The back of our flat-pack chest of drawers closes it and keeps it square, so that the gaps between the drawer fronts stay even. It ships in a carton 1300 x 470 mm inside, so it comes as an upper and a lower piece that meet at a seam. Design one piece to serve as both, 40,000 a year.

Work from the middle of the seam. Three uprights present rear edges 15 mm wide, centred at 0 and 592.5 mm to each side. The carcass is 1200 mm wide. Above, the top has a rebate 3 mm deep that runs from 392.5 to 408.5 mm. Below, the bottom panel's rear edge lies between 392.5 and 407.5 mm. The seam takes an H profile with a 1 mm web and slots for a 3 mm sheet.

Two 4.8 mm wall screws pass through the upper piece, 300 mm either side of the middle and 372.5 mm above the seam.

One drawing for both positions halves the variety, so the piece has to work either way up. I use a coated 3 mm MDF sheet, which fits the rebate and the H profile's slots. It can be sawn in stacks.

It is 1199 mm wide, 0.5 mm inside the carcass on each side, so it doesn't stick out if it is fixed slightly off centre. It starts 0.5 mm from the middle of the seam, to make room for the profile's web, and ends at 407.5 mm. There it is flush with the bottom panel's underside, or 1 mm short of the rebate's end in the top. At 407 mm high it fits the carton.

The two 6.5 mm holes give the 4.8 mm wall screws 0.85 mm of room all round. The lower piece has them too and leaves them unused. There are no nail holes: short nails go straight through a sheet this thin into the carcass edges.

The part in CadQuery (millimetres):

```python
"""Back half."""

import cadquery as cq

WIDTH = 1200
BOARD = 15
THIN = 3  # back and drawer bottoms
ROWS, PITCH = 4, 200
SIDE_H = ROWS * PITCH
BACK_W, BACK_H = WIDTH - 1, (SIDE_H + BOARD) / 2
SEAM = 1
BRACKET_X = (-300, 300)
BRACKET_HOLE_AT = 20
WALL_HOLE = 6.5
BACK_HOLES = [(x, BACK_H - BOARD - BRACKET_HOLE_AT) for x in BRACKET_X]  # in both strips, so that either goes on top

result = (
    cq.Workplane("XY")
    .center(0, (SEAM / 2 + BACK_H) / 2)
    .rect(BACK_W, BACK_H - SEAM / 2)
    .extrude(-THIN)
    .cut(cq.Workplane("XY").pushPoints(BACK_HOLES).circle(WALL_HOLE / 2).extrude(-THIN))
)
```
